- A site crane lifts a 550 kg robot by four points on its upper frame. This piece is one of them.
- It stands on the vertical side of a horizontal steel cross beam, 45 x 45 mm with a 2.5 mm wall and corners of 5 mm outside radius.
- It takes a 1 t bow shackle: pin 11 mm, jaw 17 mm.
- Machinery on both sides leaves a lane 60 mm wide, with this piece in its middle.
- Slings can hang unevenly, so two points must carry everything: 2.7 kN upwards each, leaning up to 10° sideways.
- Outdoors, in rain and cement slurry.
- 240 are needed a year.

Two of the four may carry the whole machine, so each is sized for 2.7 kN. I cut it from 8 mm S355, which leaves the 17 mm jaw room to lean.

The 20 mm hole takes the 11 mm pin easily at an angle. It sits 32 mm from the beam. The end is a 20 mm radius about the hole, which leaves 10 mm of steel all round.

At the root, the upright pull gives 2.7 kN × 32 mm over 8 × 40²/6, or 40 MPa. A 10° lean adds about 35 MPa across the plate. Both are low for S355, which suits a lifting point.

The root is 40 mm high, but the beam's side is flat for only 35 mm between its rounded corners. The last 2.5 mm at each end stand over a corner, with a gap of up to 0.7 mm. The fillet welds bridge it along both faces of the lug, and must run on round its top and bottom ends, to keep rain and slurry out of the gap. Laser cutting gives outline and hole in one go, and the lug is coated with the frame.

CAD program (build123d, mm):

```python
"""Crane lug."""

from functools import cache
from math import acos, sin, tan
from build123d import *

CROSS = 45
CROSS_WALL = 2.5
CRANE_T = 8
CRANE_HOLE = 20
CRANE_OUT = 32
CUT = Mode.SUBTRACT


def outline(points, r=0, mode=Mode.ADD):
    """A polygon in the open sketch. A point's third number, or else r, rounds that corner."""
    spots, runs = [Vector(*p[:2]) for p in points], []
    for k, (point, spot) in enumerate(zip(points, spots)):
        radius = point[2] if len(point) > 2 else r
        back, on = (spots[k - 1] - spot).normalized(), (spots[(k + 1) % len(spots)] - spot).normalized()
        half = acos(max(-1, min(1, back.dot(on)))) / 2
        runs.append([spot + back * (radius / tan(half)), spot + (back + on).normalized() * (radius / sin(half) - radius),
                     spot + on * (radius / tan(half))] if radius else [spot])
    edges = []
    for last, run in zip([runs[-1], *runs], runs):
        if (run[0] - last[-1]).length > 1e-6:
            edges.append(Edge.make_line(last[-1], run[0]))
        if len(run) == 3:
            edges.append(Edge.make_three_point_arc(*run))
    make_face(edges, mode=mode)


def holes(points, d):
    with Locations(*points):
        Circle(d / 2, mode=CUT)


@cache
def make_crane_lug():
    """Stands out along +y from the beam's side, which is y = 0. z is up, from the beam's mid-height"""
    half = CROSS / 2 - CROSS_WALL
    with BuildPart() as lug:
        with BuildSketch(Plane.YZ):
            outline([(0, -half), (CRANE_OUT + half, -half, half), (CRANE_OUT + half, half, half), (0, half)])
            holes([(CRANE_OUT, 0)], CRANE_HOLE)
        extrude(amount=CRANE_T / 2, both=True)
    return lug.part


result = make_crane_lug()
```
